- Housing for a three-stage spur gear train that drives a child's hip or knee brace; greased, closed by a lid at z = 15.6.
- Datum: joint axis at x = y = 0; z = 0 is the face towards the leg.
- Bearings, inner faces at z = 4.8: 20 x 27 x 4 on the axis; 4 x 10 x 4 at (5.05, 18.84); 3 x 8 x 3 at (5.78, 32.02).
- Wheels above them, in the same order: 32.0, 21.7 and 18.2 in diameter. The motor's pinion, 5.8 in diameter, comes through the lid at (-1.5, 23.5), down to z = 13.1.
- Stop pins on the moving link: 3 mm noses at radius 16, reaching z = 2.2. They sweep 131 deg, about middles 70 deg towards +x and 100 deg towards -x from straight down (-y): one pin about each middle at the hip, two, 24 deg apart, at the knee. Two land together, with 625 N each.
- The surrounding housing is 37.4 wide inside and ends at y = 44.8 beside the gears. Beyond that is a seat at z = 3.5 for M4 screws at (±6.5, 50.3) and (±9.6, 63). It is 27.8 wide between its kerbs and ends at y = 70.3. At the hip, 7 mm posts stand at (±15.6, 49.4), and a latch lever 8.6 wide lies along the middle from y = 56 on.
- A lead cassette rests on three ears, 4.5 wide, at radius 16 and 150, 240 and 330 deg, from z = 13.4 up.
- 200 a year.

Gear centres decide the process: the three bearing seats must lie true to each other, so they are milled in one set-up, with the dowel holes. 6061 is light, machines cleanly and carries heat; it is tumbled and anodised.

The case is 36.8 mm wide. That leaves 0.3 mm a side in the housing and 1.9 mm of wall round the largest wheel. Each seat has 0.02 mm of play for retaining compound, and a shoulder that meets only the outer ring. The two larger seats are open below, so their bearings can be pushed out.

Two arc slots, 3.3 wide and 2.6 deep, take the stop pins. Only 0.75 mm remains outside them at the flanks, but the pins strike the slots' ends and not that wall.

A forked tail 7.5 mm thick carries four M4 threads. A 20 N m blow loads the outer pair with 535 N each. Two extra pockets save weight.

The model, in CadQuery:

```python
"""Gearcase."""

import math
import cadquery as cq

STAGE_1, STAGE_2, STAGE_3 = (0.4, 12, 44, 0.3), (0.4, 13, 53, 0.4), (0.6, 13, 52, 0.3)
SLOW_ANGLE, MOTOR_AT = 75, (-1.5, 23.5)
SMALL_BEARING, SLOW_BEARING = (3, 8, 3), (4, 10, 4)     # 693, open to the case's grease; MR104ZZ beside the last mesh, at most 240 N of its static 270
MAIN_BEARING = (20, 27, 4)
BOND = 0.02                                 # play of a seat for retaining compound: the bearings in the case locate the shafts
CHAMBER_Z = (11, 13.4)
EAR_R, EAR_ANGLES, EAR_SEAT_D = 16, (150, 240, 330), 5          # three ears lie in the gearcase's wall, under the lid
CASE_W = 36.8
CASE_TOP = 44.5
CASE_R = 8.2
CASE_TOP_R = 3.5
CASE_FLOOR = 4.8
CASE_H = 15.6
LID_SCREWS = [(-13.4, -13.4), (13.4, -13.4), (-14.6, 41), (14.6, 41)]
DOWELS = [(15.6, 10.2), (-9.5, 41.4)]
HOLLOWS = [(-6.4, 29.4, 10), (-6, 21.5, 10)]        # pockets that save weight: x, y, radius
TAIL_Z, TAIL_ROOT, TAIL_X, TAIL_END, TAIL_R = (3.5, 11), (11.7, 54.5), (5.6, 13.6), 70, 2.5     # a forked tail carries the drive in its body
TAIL_SCREWS = [(side * x, y) for x, y in ((6.5, 50.3), (9.6, 63)) for side in (-1, 1)]
LID_HOLE, DOWEL_HOLE = (9, 7.5), (4.8, 4)   # drilled, and tapped or reamed
STOP_R, STOP_SWING, STOP_SLOT = 16, 131, (3.3, 2.6)
STOP_SLOTS = (70, -100)                     # their middles, from straight down: two pins land together nearly opposite, and their forces cancel
STOP_NOSE = (3, 2.6)


def polar(radius, angle, centre=(0, 0)):
    return centre[0] + radius * math.cos(math.radians(angle)), centre[1] + radius * math.sin(math.radians(angle))


def bearing_to(a, b):
    return math.degrees(math.atan2(b[1] - a[1], b[0] - a[0]))


def centres(stage):
    return stage[0] * (stage[1] + stage[2]) / 2


def tip_d(module, teeth, shift):
    return module * (teeth + 2 + 2 * shift)


def wheel_d(stage):
    return tip_d(stage[0], stage[2], -stage[3])


def apex(a, from_a, b, from_b):
    """The point at these distances from a and b, to the right of the line from a to b."""
    d = math.dist(a, b)
    return polar(from_a, bearing_to(a, b) - math.degrees(math.acos((from_a ** 2 + d ** 2 - from_b ** 2) / (2 * from_a * d))), a)


SLOW_AT = polar(centres(STAGE_3), SLOW_ANGLE)
FAST_AT = apex(SLOW_AT, centres(STAGE_2), MOTOR_AT, centres(STAGE_1))
GEAR_ROOMS = [(0, 0, wheel_d(STAGE_3) / 2 + 0.5), (*SLOW_AT, wheel_d(STAGE_2) / 2 + 0.45), (*FAST_AT, wheel_d(STAGE_1) / 2 + 0.45)]
EARS = [polar(EAR_R, a) for a in EAR_ANGLES]


def block(xs, ys, zs):
    """A box between these coordinates."""
    size = [abs(b - a) for a, b in (xs, ys, zs)]
    return cq.Workplane("XY").box(*size).translate((sum(xs) / 2, sum(ys) / 2, sum(zs) / 2))


def posts(places, d, zs):
    """Upright cylinders between two heights."""
    return cq.Workplane("XY", origin=(0, 0, min(zs))).pushPoints(places).circle(d / 2).extrude(abs(zs[1] - zs[0]))


def drilled(body, places, d, top, depth):
    """Blind holes that end in the drill's point."""
    body = body.cut(posts(places, d, (top, top - depth)))
    for x, y in places:
        body = body.cut(cq.Workplane(obj=cq.Solid.makeCone(0, d / 2, 0.3 * d, cq.Vector(x, y, top - depth - 0.3 * d))))
    return body


def case_with_tail():
    x, (root, fork), (inner, outer) = CASE_W / 2, TAIL_ROOT, TAIL_X
    right = [((x, -x), CASE_R), ((x, CASE_TOP), CASE_TOP_R), ((root, CASE_TOP), TAIL_R), ((root, fork - 1.5), TAIL_R), ((outer, fork + 1.5), 1),
             ((outer, TAIL_END), 1), ((inner, TAIL_END), 1), ((inner, fork), TAIL_R)]
    corners = right + [((-x, y), r) for (x, y), r in right[::-1]]
    case = cq.Workplane("XY").polyline([at for at, _ in corners]).close().extrude(CASE_H)
    for (x, y), r in corners:
        case = case.edges(cq.selectors.NearestToPointSelector((x, y, CASE_H / 2))).fillet(r)
    return case


def stop_slot(middle):
    swing = STOP_SWING - math.degrees((STOP_SLOT[0] - STOP_NOSE[0]) / STOP_R)
    angles = [-90 + middle + k * swing / 2 for k in (-1, 0, 1)]
    inner = [polar(STOP_R - STOP_SLOT[0] / 2, a) for a in angles]
    outer = [polar(STOP_R + STOP_SLOT[0] / 2, a) for a in angles]
    return (
        cq.Workplane("XY")
        .moveTo(*inner[0])
        .threePointArc(inner[1], inner[2])
        .tangentArcPoint(outer[2], relative=False)
        .threePointArc(outer[1], outer[0])
        .tangentArcPoint(inner[0], relative=False)
        .close()
        .extrude(STOP_SLOT[1])
    )


def lead_in(at, d, z, size=0.3):
    return cq.Workplane(obj=cq.Solid.makeCone(d / 2 - size, d / 2 + size, 2 * size, cq.Vector(*at, z - 2 * size)))


part = case_with_tail()
part = part.cut(block((-CASE_W, CASE_W), (CASE_TOP, TAIL_END), (TAIL_Z[1], CASE_H)))
part = part.cut(block((-CASE_W, CASE_W), (CASE_TOP, TAIL_END), (0, TAIL_Z[0])))
for x, y, r in GEAR_ROOMS + HOLLOWS:
    part = part.cut(posts([(x, y)], 2 * r, (CASE_FLOOR, CASE_H)))
# bearing seats, each with a lead-in and a shoulder that meets the outer ring only; the two loaded ones are open for pushing out
for at, (_, d, width), shoulder, floor in (((0, 0), MAIN_BEARING, 1, 0), (SLOW_AT, SLOW_BEARING, 0.7, 0), (FAST_AT, SMALL_BEARING, 0.7, CASE_FLOOR - SMALL_BEARING[2] - 0.5)):
    part = part.cut(posts([at], d + BOND, (CASE_FLOOR - width, CASE_FLOOR)))
    part = part.cut(posts([at], d - 2 * shoulder, (floor, CASE_FLOOR)))
    part = part.cut(lead_in(at, d, CASE_FLOOR))
for middle in STOP_SLOTS:
    part = part.cut(stop_slot(middle))
part = part.cut(posts(EARS, EAR_SEAT_D, (CHAMBER_Z[1], CASE_H)))
part = drilled(part, LID_SCREWS, 2.05, CASE_H, LID_HOLE[0])
part = part.cut(posts(LID_SCREWS, 2.5, (CASE_H - LID_HOLE[1], CASE_H)))
part = drilled(part, DOWELS, 1.8, CASE_H, DOWEL_HOLE[0])
part = part.cut(posts(DOWELS, 2, (CASE_H - DOWEL_HOLE[1], CASE_H)))     # H7 for m6 dowels
part = part.cut(posts(TAIL_SCREWS, 4, TAIL_Z))

result = part
```
